This part lets a drone's spray boom swing in for the road. The datum is the fold axis, which is upright; x runs out along the spread boom. A bracket holds it between two level ears, 35.5 mm apart, with an 8 mm bolt on the axis. Behind the axis the bracket has a flat wall at x = −24, 36 mm wide, against which the spread boom must stop. In the upper ear, at x = 30, the solid 5 mm pin of an index plunger reaches down to 12.75 mm above the middle; it is pulled up to fold the boom. The boom's tube, 28.575 mm outside, begins at x = 44. The boom ends at x = 664, where somebody may push sideways with 100 N. It must fold by at least 110° and stay there by friction. Left and right booms fold opposite ways; 400 a year in all.

A push of 100 N at the tip puts 100 × 664 / 30 = 2.2 kN on the plunger's pin. It enters the part by 4 mm, so the hole bears 2,200 / (5 × 4) = 110 MPa. That suits 6061-T6, milled from bar and anodised.

The part is 33.5 mm high, which leaves room for a 1 mm friction washer at each ear. The tongue is 20 mm wide and rounded about the pivot. A heel on one side meets the wall at x = −24 when the boom is spread. On the other side the tongue is cut away, so it turns 124° before it meets the wall's corner.

Both holes go right through, so the same piece, turned over, serves the other boom.

The tube is glued into a socket 32 mm deep with 0.06 mm of gap all round. The socket's wall is 2.2 mm.

CAD program (build123d, mm):

```python
"""Boom root."""

from collections import namedtuple
from build123d import *

SIDES = (1, -1)
LEAD_IN = 0.5
KNUCKLE_FILLET = 6.5
CATCH_PIN_D = 5
BOOM_D = 28.575
BOOM_HEEL = 24
BOOM_TONGUE = 10
BOOM_H = 33.5
BOOM_SOCKET = (40, 76)
BOOM_DEEP = 32
BOOM_CATCH_X = 30
PITCH = {3: 0.5, 4: 0.7, 5: 0.8, 6: 1, 8: 1.25, 10: 1, 12: 1.5}
DOWN = (0, 0, -1)
BACK = (-1, 0, 0)
ON = (Align.CENTER, Align.CENTER, Align.MIN)
Drilling = namedtuple("Drilling", "at way d deep kind blind")


def plain(d, at, way, deep, blind=False):
    return Drilling(Vector(at), Vector(way).normalized(), d, deep, "plain", blind)


def reamed(d, at, way, deep, blind=False):
    return plain(d, at, way, deep, blind)._replace(kind="reamed")


def drill(holes):
    """Cuts holes into the part being built. A blind thread has three pitches of core hole below it."""
    for hole in holes:
        with Locations(Plane(hole.at, z_dir=hole.way)):
            Cylinder(hole.d / 2, hole.deep, align=ON, mode=Mode.SUBTRACT)
            if hole.kind == "tapped" and hole.blind:
                Cylinder(core_drill(hole.d) / 2, hole.deep + 3 * PITCH[hole.d], align=ON, mode=Mode.SUBTRACT)


def core_drill(d):
    return round(d - PITCH[d] + 0.01, 1)


def outline(points, radius=0):
    """A face through these points, given either way round."""
    points = [Vector(p) for p in points]
    turn = sum(a.cross(b).Z for a, b in zip(points, points[1:] + points[:1]))
    with BuildSketch() as sketch:
        Polygon(*(points if turn > 0 else points[::-1]), align=None)
        if radius:
            fillet(sketch.vertices(), radius)
    return sketch.face()


BOOM_ROOT_HOLES = [reamed(d, (x, 0, BOOM_H / 2), DOWN, BOOM_H) for d, x in ((8.1, 0), (CATCH_PIN_D + 0.2, BOOM_CATCH_X))]


def boom_root_plan():
    """The heel stops the boom on the bracket's wall when it is spread."""
    t, (start, end), half = BOOM_TONGUE, BOOM_SOCKET, BOOM_H / 2
    with BuildSketch() as plan:
        add(outline([(-BOOM_HEEL, t), (-BOOM_HEEL, 3), (-t / 2, -t + 1.5), (0, -t), (start - 5, -t), (start + 2, -half), (end, -half), (end, half), (start + 2, half), (start - 5, t)]))
        Circle(t)
        for side in SIDES:
            fillet(plan.vertices().sort_by_distance((start - 5, side * t))[0], KNUCKLE_FILLET)
    return plan.sketch


with BuildPart() as root:
    extrude(boom_root_plan(), amount=BOOM_H / 2, both=True)
    with BuildSketch(Plane.YZ.offset(BOOM_SOCKET[1])):
        Circle(BOOM_H)
        Circle(BOOM_H / 2 - 0.25, mode=Mode.SUBTRACT)
    extrude(amount=-(BOOM_DEEP - 3), mode=Mode.SUBTRACT)
    with Locations(Plane((BOOM_SOCKET[1], 0, 0), z_dir=BACK)):
        Cylinder(BOOM_D / 2 + 0.06, BOOM_DEEP, align=ON, mode=Mode.SUBTRACT)
        Cone(BOOM_D / 2 + 0.06 + LEAD_IN, BOOM_D / 2 + 0.06, LEAD_IN, align=ON, mode=Mode.SUBTRACT)
    drill(BOOM_ROOT_HOLES)

result = root.part
```
